A robot's driving wheel turns on two thin-section ball bearings, 120 x 136 x 8 mm, round a fixed drum with a motor inside. We need the part that holds the bearings' inner rings apart.

- Drum: 120 mm outside diameter.
- Wheel: its bearing shoulders are 22 mm apart, with a 131 mm bore between them that turns round this part.
- Inner rings: their side faces end at about 125 mm diameter; the seals begin there.
- A nut on the drum's end clamps the whole row of inner rings through this part.
- The wheel's side load leaves through the ends of that row, so the clamp is the only load here.
- The part stands still. Dry, indoors.

Inner rings and wheel shoulders must agree, or the nut's clamp would go through the balls. The spacer is therefore 22 mm long, like the distance between the shoulders.

Only 2.5 mm of radius is available between the drum and the seals. The ring takes nearly all of it: 120.1 mm inside, to slide over the drum, and 125 mm outside. That leaves 3 mm to the turning wheel.

A wall this thin still has plenty of area because the ring is large. Inside its 0.5 mm chamfers each end face measures 558 mm², so each kilonewton of the nut's clamp is only 1.8 MPa. 6061-T6 is strong enough and light.

Cutting it from solid bar would turn almost everything into chips, so it is turned from tube and faced to length.

The model, in build123d:

```python
"""Wheel spacer."""

from collections import defaultdict
from build123d import *

DRILL_POINT = 0.3           # length of a drill's point, in diameters
EDGE = 0.5                  # lead-in chamfer of shafts and bores
THIN_BEARING = (120, 136, 8)
HUB_BEARINGS = (57, 73, 87, 117)                                            # where each bearing begins along the wheel's axis, from the robot's steering axis; the last two carry the wheel, and this part lies between them, z = 95 to 117
LEG_SPACER, DRUM_SPACER, WHEEL_SPACER = [[[(d, a + THIN_BEARING[2], b)] for d in (125, 120.1)] for a, b in zip(HUB_BEARINGS, HUB_BEARINGS[1:])]
BASE = (Align.CENTER, Align.CENTER, Align.MIN)


def drill(holes):
    """Holes, threads and countersinks; equal ones go in as one pattern."""
    kinds = defaultdict(list)
    for hole in holes:
        kinds[hole[2:]].append(Location(Plane(hole.at, z_dir=hole.along)))
    for (d, depth, tap, tap_depth, sink, _, blind), spots in kinds.items():
        with Locations(*spots):
            if tap_depth < depth:
                Cylinder(d / 2, depth, align=BASE, mode=Mode.SUBTRACT)
            if tap:
                Cylinder(tap / 2, tap_depth, align=BASE, mode=Mode.SUBTRACT)
            if sink:
                Cone(sink / 2, d / 2, (sink - d) / 2, align=BASE, mode=Mode.SUBTRACT)
            if blind:
                with Locations((0, 0, depth)):
                    Cone(d / 2, 0, DRILL_POINT * d, align=BASE, mode=Mode.SUBTRACT)


def contour(steps, inside=False, edge=EDGE):
    """Radius and z along steps of (diameter, from, to), with a lead-in on each proud corner; grooves stay sharp."""
    way, points = -1 if inside else 1, []
    groove = [0 < k < len(steps) - 1 and not inside and steps[k - 1][0] > d < steps[k + 1][0] for k, (d, _, _) in enumerate(steps)]
    for k, (d, z0, z1) in enumerate(steps):
        proud = [not 0 <= n < len(steps) or way * (d - steps[n][0]) > 3 * edge and not groove[n] for n in (k - 1, k + 1)]
        points += [(d / 2 - way * edge, z0), (d / 2, z0 + edge)] if proud[0] and edge else [(d / 2, z0)]
        points += [(d / 2, z1 - edge), (d / 2 - way * edge, z1)] if proud[1] and edge else [(d / 2, z1)]
    return points


def half_section(outside, inside=(), edge=EDGE):
    """The sketch that a turned piece is revolved from."""
    core = contour(inside, True, edge) if inside else [(0, outside[0][1]), (0, outside[-1][2])]
    with BuildSketch(Plane.XZ) as sketch:
        Polygon(*contour(outside, False, edge), *core[::-1], align=None)
    return sketch.sketch


def turned(outside, inside=(), holes=()):
    with BuildPart() as part:
        revolve(half_section(outside, inside), Axis.Z)
        drill(holes)
    return part.part


result = turned(*WHEEL_SPACER)
```
